- What it does: one stands at each narrow end of a drone's plug-in battery, guides the pack down onto its socket and carries its weight. Another part locks the pack down.
- Datum: the frame rail's inner face, on the pack's centre line and at the middle of the rail's height; heights from there. The rail is 50.8 mm high and slopes by 12°.
- Pack: 86 mm wide, its end face 20.8 mm from the rail. A rib 66 mm wide and 5 mm deep stands on that end; its flat underside must rest 5.85 mm above the datum.
- Rail: clearance holes in its 2 mm wall lead to two M5 threads in the fork, a casting inside the rail: one 15.8 mm up and 2.7 mm to one side, the other 15.5 mm down and 4.0 mm to the other side. At the opposite end of the pack the offsets are mirrored.
- A cover fills the first 12 mm off the rail from 22 mm up.
- The socket needs about 1 mm of fore-and-aft adjustment.
- Load: 8 kg at 29.4 m/s², shared by two: 118 N down. The pack may arrive 5 mm off line.
- Spray, mud, washing. 4,000 a year.

The pack is dropped in by hand, so this piece needs a wide mouth, a close fit lower down and a firm seat. I mould it in PA6-GF30, which gives all of that in one shot.

- Two cheeks reach about 18 mm round the pack's corners. At the rail they are set for 0.2 mm a side, and 0.6° of draft opens that to between 0.5 and 0.6 mm where they hold the pack. Their mouth opens by 5 mm over the top 9 mm, to match the expected error.
- A 3 mm ledge has its top at 6 mm by the rail. Draft lowers it to 5.8 mm under the pack's rib; the lock's hole in the pack has 0.5 mm to spare all round its pin, so the pack still locks. It is tied to the back wall, two ribs and both cheeks, so the 118 N doesn't hang on a bare shelf. It overlaps the pack's rib by 4.7 mm.
- The screw holes are slots, symmetrical about the centre line. They suit both ends of the pack, so one mould serves, and they leave 1.2 mm of adjustment each way.
- Above the ledge, cheeks and ribs slope back to 14.5 mm from the rail and clear the cover.

The model, in FreeCAD:

```python
"""Battery guide. The origin is the datum; y is up, and z points off the rail toward the pack. Screwed through the rail into the fork. Its slots serve either side, and set the pack over its socket. Flared cheeks and ribs gather the pack."""

import FreeCAD as App
import Part
from FreeCAD import Vector
from math import radians, tan

FRAME_Z, FRAME_PITCH = 407, 12  # the rails' middle above the floor, and their slope, nose up
PIN_X = 227
RAIL_W = 22.225
RAIL_Y = 148
RAIL_IN = RAIL_Y - RAIL_W
RAIL_SCREWS = [(r, n) for r in (38, 60) for n in (-16, 16)]  # from the fold pin, and off the rail's middle
GUIDE_SCREWS, GUIDE_FOOT, GUIDE_LEDGE, GUIDE_TOP, GUIDE_WALL = RAIL_SCREWS[2:], -37, 6, 48, 3
GUIDE_CHEEK, GUIDE_FLARE, GUIDE_STEP = 4, (5, 9), (21, 14.5)  # the mouth opens by 5 over 9
BATTERY_X = 164
BATTERY_SIZE = (86, 210)
CLEAR = {3: 3.4, 4: 4.5, 5: 5.5, 6: 6.6}  # clearance holes, ISO 273
DRAFT = 0.6
FRAME = App.Placement(Vector(0, 0, FRAME_Z), App.Rotation(Vector(0, 1, 0), FRAME_PITCH))

GUIDE_Z = FRAME_Z - BATTERY_X * tan(radians(FRAME_PITCH))


def span(x0, x1, y0, y1):
    return [(x0, y0), (x1, y0), (x1, y1), (x0, y1)]


def outline(corners, z=0, r=0):
    """The outline at height z, drawn in by the draft. Corners run counterclockwise; r rounds them."""
    inset = z * tan(radians(DRAFT))
    points = [Vector(x, y, z) for x, y in corners]
    joints = []
    for a, b, c in zip(points[-1:] + points[:-1], points, points[1:] + points[:1]):
        u, v = (b - a).normalize(), (c - b).normalize()
        m, n = Vector(-u.y, u.x, 0), Vector(-v.y, v.x, 0)  # into the outline
        miter = (m + n) * (1 / (1 + m.dot(n)))
        if r or (inset and u.cross(v).z < 0):  # the draft rounds an inward corner
            center = b + miter * r
            joints.append([center - w * (r - inset) for w in (m, (m + n).normalize(), n)])
        else:
            joints.append([b + miter * inset])
    edges = []
    for joint, following in zip(joints, joints[1:] + joints[:1]):
        if len(joint) == 3:
            edges.append(Part.Arc(*joint).toShape())
        edges.append(Part.makeLine(joint[-1], following[0]))
    return Part.Wire(edges)


def pad(corners, z0, z1, r=0):
    """A drafted solid from z0 to z1, narrowing upward from its size at z = 0."""
    return Part.makeLoft([outline(corners, z0, r), outline(corners, z1, r)], True, True)


def across(corners, x):
    """Extrudes a profile of (y, z) corners from -x to x."""
    points = [Vector(-x, y, z) for y, z in corners]
    return Part.Face(Part.makePolygon(points + points[:1])).extrude(Vector(2 * x, 0, 0))


def guide_relief():
    """Above the ledge, cheeks and ribs stand back from the rail, to clear the rear cover."""
    return across([(GUIDE_LEDGE, 0), GUIDE_STEP, (GUIDE_TOP + 2, GUIDE_STEP[1]), (GUIDE_TOP + 4, 0)], 60)


screws = [FRAME.multVec(Vector(PIN_X - r, 0, n)) - Vector(BATTERY_X, 0, GUIDE_Z) for r, n in GUIDE_SCREWS]
half, gap, (flare, rise) = BATTERY_SIZE[0] / 2 + 0.2, RAIL_IN - BATTERY_SIZE[1] / 2 - 0.3, GUIDE_FLARE
inner = [(half, GUIDE_FOOT), (half, GUIDE_TOP - rise), (half + flare, GUIDE_TOP)]
cheek = inner + [(half + flare + 2.2, GUIDE_TOP)] + [(x + GUIDE_CHEEK, y) for x, y in inner[1::-1]]
rib = [(GUIDE_FOOT, 0), (GUIDE_FOOT, gap), (GUIDE_STEP[0] - rise, gap), (GUIDE_STEP[0], gap - flare), (GUIDE_STEP[0], 0)]

# below the step, only the straight part of a cheek is left
side = [
    pad(span(half, half + GUIDE_CHEEK, GUIDE_FOOT, GUIDE_STEP[0] + 2), 0, GUIDE_STEP[1]),
    pad(cheek[::-1], GUIDE_STEP[1], gap + 18),
    pad(span(34, 37, GUIDE_FOOT, GUIDE_STEP[0]), 0, gap).common(across(rib, half)),
]
sides = side + [s.mirror(Vector(0, 0, 0), Vector(1, 0, 0)) for s in side]
guide = sides[0].multiFuse(sides[1:]).removeSplitter()
guide = guide.cut(guide_relief())

guide = guide.multiFuse([
    pad(span(-half - GUIDE_CHEEK, half + GUIDE_CHEEK, GUIDE_FOOT, GUIDE_LEDGE), 0, GUIDE_WALL),
    pad(span(-13, 13, 0, 22), 0, GUIDE_WALL, 3),
    pad(span(-half - 1, half + 1, GUIDE_LEDGE - GUIDE_WALL, GUIDE_LEDGE), 0, gap),
]).removeSplitter()

for screw in screws:
    x, y = abs(screw.x) + CLEAR[5] / 2 + 1, CLEAR[5] / 2
    slot = outline(span(-x, x, screw.z - y, screw.z + y), r=2.7)
    guide = guide.cut(Part.Face(slot).extrude(Vector(0, 0, GUIDE_WALL)))

result = guide.removeSplitter()
Part.show(result)
```
